The flexible gear of a strain wave reducer, held still in the housing. Heights count from the unit's rear face.

- Wave: a ball bearing, 34 mm outside, from height 12 to 17, springs it 0.2 mm out at two opposite places, at 3,500 rpm on average, for life.
- Rigid gear: 162 teeth, module 0.22, tips 35.3 mm, roots 36.2 mm, from height 13 to 17.5. This part has two teeth fewer.
- Torque: 15 N m at each start, 38 N m for a moment.
- Bearing ring: rear face at height 2.4, with a 56 mm seat 1.95 mm deep that also takes a 0.6 mm O-ring. M2 threads at 11.25° and every 90° on a 64 mm circle; a 2 mm dowel at 0°, radius 31, stands out 1.7 mm.
- Housing: 70 mm bore; eight M3 screws at 22.5° and every 45° on the 64 mm circle.
- A turning ring, 36 mm in bore, starts at height 4.3.
- 5,000 a year.

Two waves a turn make ten million in a day, so bending must stay below the endurance limit. That calls for thin walls in tough steel: 42CrMo4, forged as a hat and tempered before cutting. The bore is finished first; a mandrel then fills it and backs the wall while the tube is turned thin and the 160 teeth are cut. Last, tube and diaphragm are peened, with the rim's ground pilot masked.

The tube's wall is 0.24 mm. The diaphragm thins from 0.28 mm at the tube to 0.16 mm at 42 mm across, which spreads the bending. At 38 N m both carry 86 MPa of shear. A 1.5 mm knee joins them.

Tips are at 35.5 mm and pass the 36 mm bore at assembly. Roots are at 34.52 mm, just above the tube's 34.48.

The rim is 2.4 mm thick. Its pilot, 1.5 mm high with 0.005 mm of play, does the centring, so the M2 heads sit flat in counterbores and can't pull it aside. The dowel's hole is blind, which keeps the dowel in.

CAD program (CadQuery, mm):

```python
"""Flexspline. A hat: toothed tube, diaphragm and rim."""

import math
import cadquery as cq

UNIT_D = 70  # h7 pilot of bearing ring and rim
EDGE = 0.3  # chamfer on outer edges and lead-ins
BREAK = 0.15  # chamfer on hole mouths and thin edges
PILOT_PLAY = 0.005  # comes off the rim's pilot, which is ground like its seat
MOUNT_PCD, MOUNT_HOLE_D = 64, 3.5
MOUNT_HOLES, MOUNT_FIRST = 8, 22.5
MODULE = 0.22
FLEX_TEETH = 160
FACE_WIDTH = 4.5
FLEX_TIP_D = 35.5
FLEX_ROOT_D = 34.52
FLEX_ARCS = (0.15, 0.15)
FLANK_ANGLE = 12  # of the tangent
CREST, OVERRUN = 0.06, 0.01  # the tip arcs end this far apart, this far past the turned tips
FLEX_BORE, FLEX_TOP = 34, 17.3
FLEX_WALL, FLEX_FILLET = 0.24, 1.5  # the tube, and the knee from its bore to the diaphragm
DIAPHRAGM_ROOT, DIAPHRAGM, DIAPHRAGM_FLAT_D = 0.28, 0.16, 42  # it thins from the tube outward, and so bends over its whole width
TOOTH_RUN_OUT = 1.5  # taper behind the teeth
RIM_PILOT_D, DIAPHRAGM_TOP = 56, 3.9  # the step up to the diaphragm is the pilot in the bearing ring
RIM_H = 2.4
RIM_BORE, RIM_FILLET = 54, 0.5
RIM_SCREWS, RIM_SCREW_FIRST = 4, 11.25
RIM_SCREW_HOLE_D, RIM_SINK_D, RIM_SINK_L = 2.4, 4.3, 1.7
PIN_D = 2
PIN_PCD, PIN_PLAY = 62, 0.2  # play at each end and in the rim's hole
PIN_PROUD = 1.7  # out of the ring, for a puller to grip; this end clocks the rim, whose blind hole keeps the pin in
RIM_PIN_HOLE_D = PIN_D + PIN_PLAY
RIM_PIN_HOLE_L = PIN_PROUD + PIN_PLAY


def polar(r, angle):
    return cq.Vector(r * math.cos(math.radians(angle)), r * math.sin(math.radians(angle)), 0)


def ring_section(*corners):
    """Half of a ring's cross-section, from corners given as (diameter, height)."""
    return cq.Workplane("XZ").polyline([(d / 2, z) for d, z in corners]).close()


def rims(part, *places):
    """The circular edges at each (diameter, height)."""
    return part.edges("%CIRCLE").filter(
        lambda e: any(abs(2 * e.radius() - d) < 1e-3 and abs(e.Center().z - z) < 1e-3 for d, z in places)
    )


def tooth_gap(count, tip_d, root_d, arcs):
    """One gap of an outer or an inner gear, centred on x."""
    tip_r, root_r = arcs
    way, half_pitch = (1 if tip_d > root_d else -1), 180 / count
    slant = half_pitch + way * FLANK_ANGLE - 90
    normal = polar(1, slant)  # from the flank into the gap
    rising = polar(1, slant + way * 90)  # along the flank toward the tip
    crest = polar(tip_d / 2 + way * OVERRUN, half_pitch) + polar(CREST / 2, half_pitch - 90)
    foot = cq.Vector(root_d / 2 + way * root_r, 0, 0) - normal * root_r
    drop = (foot - crest).dot(normal)
    shoulder = crest + normal * drop - rising * math.sqrt(drop * (2 * tip_r - drop))
    centre = shoulder - normal * tip_r
    bend = centre + ((shoulder + crest) * 0.5 - centre).normalized() * tip_r  # middle of the tip arc
    return (
        cq.Workplane("XY", origin=(0, 0, FLEX_TOP))
        .moveTo(foot.x, foot.y)
        .lineTo(shoulder.x, shoulder.y)
        .threePointArc((bend.x, bend.y), (crest.x, crest.y))
        .lineTo(crest.x + way * MODULE, 0)
        .lineTo(crest.x, -crest.y)
        .threePointArc((bend.x, -bend.y), (shoulder.x, -shoulder.y))
        .lineTo(foot.x, -foot.y)
        .threePointArc((root_d / 2, 0), (foot.x, foot.y))
        .close()
    )


def flex_gaps():
    """A tooth stands on x."""
    gap = tooth_gap(FLEX_TEETH, FLEX_TIP_D, FLEX_ROOT_D, FLEX_ARCS).extrude(-(FACE_WIDTH + TOOTH_RUN_OUT)).val()
    return (
        cq.Workplane("XY")
        .polarArray(0, 180 / FLEX_TEETH, 360, FLEX_TEETH)
        .eachpoint(lambda loc: gap.moved(loc))
    )


tube_d, pilot_d, back = FLEX_BORE + 2 * FLEX_WALL, RIM_PILOT_D - PILOT_PLAY, DIAPHRAGM_TOP - DIAPHRAGM
band, knee = FLEX_TOP - FACE_WIDTH, back + DIAPHRAGM_ROOT

spline = ring_section(
    (RIM_BORE, 0), (UNIT_D, 0), (UNIT_D, RIM_H), (pilot_d, RIM_H), (pilot_d, DIAPHRAGM_TOP),
    (DIAPHRAGM_FLAT_D, DIAPHRAGM_TOP), (tube_d, knee),
    (tube_d, band - TOOTH_RUN_OUT), (FLEX_TIP_D, band), (FLEX_TIP_D, FLEX_TOP),
    (FLEX_BORE, FLEX_TOP), (FLEX_BORE, back), (RIM_BORE, back),
).revolve(360, (0, 0, 0), (0, 1, 0))
spline = rims(spline, (tube_d, knee)).fillet(FLEX_FILLET - FLEX_WALL)
spline = rims(spline, (FLEX_BORE, back)).fillet(FLEX_FILLET)
spline = rims(spline, (RIM_BORE, back)).fillet(RIM_FILLET)
spline = rims(spline, (UNIT_D, 0), (UNIT_D, RIM_H), (RIM_BORE, 0), (FLEX_TIP_D, FLEX_TOP)).chamfer(EDGE)
spline = rims(spline, (pilot_d, DIAPHRAGM_TOP), (FLEX_BORE, FLEX_TOP)).chamfer(BREAK)

# seen from behind, angles run the other way
behind = cq.Workplane(cq.Plane(origin=(0, 0, 0), xDir=(1, 0, 0), normal=(0, 0, -1)))
spline = (
    spline.copyWorkplane(behind)
    .polarArray(MOUNT_PCD / 2, -MOUNT_FIRST, 360, MOUNT_HOLES)
    .cskHole(MOUNT_HOLE_D, MOUNT_HOLE_D + 2 * BREAK, 90, depth=RIM_H)
)
spline = (
    spline.copyWorkplane(behind)
    .polarArray(MOUNT_PCD / 2, -RIM_SCREW_FIRST, 360, RIM_SCREWS)
    .cboreHole(RIM_SCREW_HOLE_D, RIM_SINK_D, RIM_SINK_L, depth=RIM_H)
)
spline = (
    spline.copyWorkplane(cq.Workplane("XY", origin=(0, 0, RIM_H)))
    .pushPoints([(PIN_PCD / 2, 0)])
    .cskHole(RIM_PIN_HOLE_D, RIM_PIN_HOLE_D + 2 * EDGE, 90, depth=RIM_PIN_HOLE_L)
)

result = spline.cut(flex_gaps())
```
